We need the plate that closes the underside of a rail robot's front half. It is screwed up against an 8 mm floor plate and carries a sensor hood and two push buttons.

x counts forward from the robot's middle, y sideways. The side panels' inner faces are at y = ±138 up to x = 113, then at ±108; the front panel's is at x = 238. Foam tape under the floor's rim must be pressed all round those panels. Gas probes reach x = 86. The floor has windows at x 106 to 222, |y| 12 to 55, and x 130 to 213, |y| 69 to 94; elsewhere it may be tapped, but keep clear of its M5 countersunk screws at (103, ±118) and (228, ±98), its M4 holes at (135, ±62) and (205, ±62), and the M3 threads that run 8.5 mm in from its side edges at x = 92 and 169.

The hood hangs at x 188 to 222, |y| up to 58, with M3 inserts at (200, ±20). Its two sensors, 18 mm across, poke 1 mm up into the plate around (207, ±42). The buttons have 16 mm barrels and go at (200, ±82); expect a 100 N push. 120 a year, for a dripping tunnel.

The plate is flat, so laser cutting makes the whole outline and its openings at once. I use 4 mm aluminium 5052, powder-coated; it stays flat on the foam between screws and under a push on a button.

The outline follows the panels with 0.3 mm of gap, so the plate lies inside them and their edges drip past it. It starts at x = 88, clear of the gas probes.

Ten M3 screws go up into solid floor, beside its windows. Along the sealed edge no two neighbours are more than 73 mm apart.

Two openings of 23.5 x 24 mm let the sensors' backs and leads through. The hood's two 3.4 mm holes lie under a floor window, so its screws go down from above before the plate is fitted. The button holes are 16.2 mm, also under windows, which leaves room for the nuts.

CAD program (OpenSCAD, mm):

```openscad
// Front belly.

$fn = 96;

SEAM = 0.3;  // where one cut sheet ends against another
BODY_L = 480;
BODY_W = 220;
WAIST_L = 230;
WAIST_W = 280;
PANEL_T = 2;
BELLY_T = 4;
BELLY_START = 88;
FRAME_X = BODY_L / 2 - PANEL_T;
FRAME_Y = BODY_W / 2 - PANEL_T;
WAIST_X = WAIST_L / 2 - PANEL_T;
WAIST_Y = WAIST_W / 2 - PANEL_T;
SIDES = [-1, 1];
BELLY_SCREWS = [
    [99, 0], [231, 0],
    for (p = [[101, 130], [158, 102], [218, 101], [231, 73]], s = SIDES) [p.x, s * p.y]
];
BUTTON_X = 200;
BUTTON_Y = 82;
BUTTON_D = 16;
HOOD_BACK = 188;
HOOD_WALL = 2.5;
HOOD_SCREW_X = 200;
HOOD_SCREW_Y = 20;
SONAR_Y = 42;
CLEARANCE = 3.4;  // M3
HOOD_SCREWS = [for (s = SIDES) [HOOD_SCREW_X, s * HOOD_SCREW_Y]];
buttons = true;

module rounded_area(x0, x1, y0, y1, radius) {
    translate([x0 + radius, y0 + radius])
        offset(r = radius)
            square([x1 - x0 - 2 * radius, y1 - y0 - 2 * radius]);
}

module holes(d, points) {
    for (p = points)
        translate(p) circle(d = d);
}

module frame_outline(inset = 0) {
    radius = 2 * PANEL_T + inset;
    // only the inner corners are rounded
    offset(r = -radius) offset(delta = radius) {
        square([2 * (FRAME_X - inset), 2 * (FRAME_Y - inset)], center = true);
        square([2 * (WAIST_X - inset), 2 * (WAIST_Y - inset)], center = true);
    }
}

linear_extrude(BELLY_T)
    difference() {
        intersection() {
            frame_outline(SEAM);  // it lies inside the panels
            translate([BELLY_START, -WAIST_W / 2])
                square([BODY_L / 2 - BELLY_START, WAIST_W]);
        }
        holes(CLEARANCE, concat(BELLY_SCREWS, HOOD_SCREWS));
        for (s = SIDES)
            rounded_area(HOOD_BACK + HOOD_WALL, HOOD_BACK + 26,
                         s * SONAR_Y - 12, s * SONAR_Y + 12, 4);
        if (buttons)
            holes(BUTTON_D + 0.2, [for (s = SIDES) [BUTTON_X, s * BUTTON_Y]]);
    }
```
